Two places in the rear girder's webs must let cables through. The webs are 8 mm thick and 2276 mm high, butt-welded from 1950 mm lengths, and the part replaces one such length. Datum is the web's mid-height.

In the outer web, 28 cables pass side by side. The thickest is 50 mm and together they measure 472 mm. They come off a shelf 1043 mm below the datum and onto a tray 1040 mm below it. In the inner web, twelve cables up to 30 mm leave 1000 mm above the datum, six each side of a cross plate that meets the web in the middle of the length.

The web carries up to 250 kN of shear, and bending of about 55 MPa at the girder's outer faces. A 3 mm rubber strip will line the edge. Eight a year.

Both openings can be one part if the port sits 1000 mm from mid-height, because the plate is simply turned upside down for the inner web. It is cut from 8 mm S355, the same as the lengths it is welded between.

The port is 806 x 86 mm, which the rubber strip reduces to 800 x 80 mm. That leaves an average of 12 mm between neighbouring cables in the outer web and 30 mm over the thickest one. Its lined lower edge is level with the tray, so nothing is dragged over a bare edge.

I lay the slot along the girder. It then takes only 86 mm out of the web's height, and 250 kN over the remaining 2190 x 8 mm is 14 MPa of shear. The corners have a 35 mm radius, as this region also sees most of the bending stress.

The part in FreeCAD (millimetres):

```python
"""Ported web plate, lying flat: x runs up from the web's mid-height, as in the outer web, and y along the girder."""

import FreeCAD as App
import Part
from FreeCAD import Vector

GIRDER_TOP, GIRDER_BOTTOM = 10500, 8200
FLANGE_T = 12
WEB_LENGTH = 1950
WEB_T = 8
WEB_HEIGHT = GIRDER_TOP - GIRDER_BOTTOM - 2 * FLANGE_T
WEB_Z = (GIRDER_TOP + GIRDER_BOTTOM) / 2
# the port once it is lined; z is the height of its middle in the outer web
CABLE_WAY_LENGTH = 800
CABLE_WAY_HEIGHT = 80
CABLE_WAY_Z = 8350
LINER_T = 3
PORT = (CABLE_WAY_HEIGHT + 2 * LINER_T, CABLE_WAY_LENGTH + 2 * LINER_T)


def opening(size, centre, thickness, corner=20):
    x, y = centre
    block = Part.makeBox(size[0], size[1], thickness, Vector(x - size[0] / 2, y - size[1] / 2, -thickness / 2))
    upright = [e for e in block.Edges if e.BoundBox.ZLength > thickness / 2]
    return block.makeFillet(corner, upright)


def pierced_plate(length, width, thickness, size, centres):
    plate = Part.makeBox(length, width, thickness, Vector(-length / 2, -width / 2, -thickness / 2))
    for centre in centres:
        plate = plate.cut(opening(size, centre, thickness, 35))
    return plate


result = pierced_plate(WEB_HEIGHT, WEB_LENGTH, WEB_T, PORT, [(CABLE_WAY_Z - WEB_Z, 0)])
Part.show(result)
```
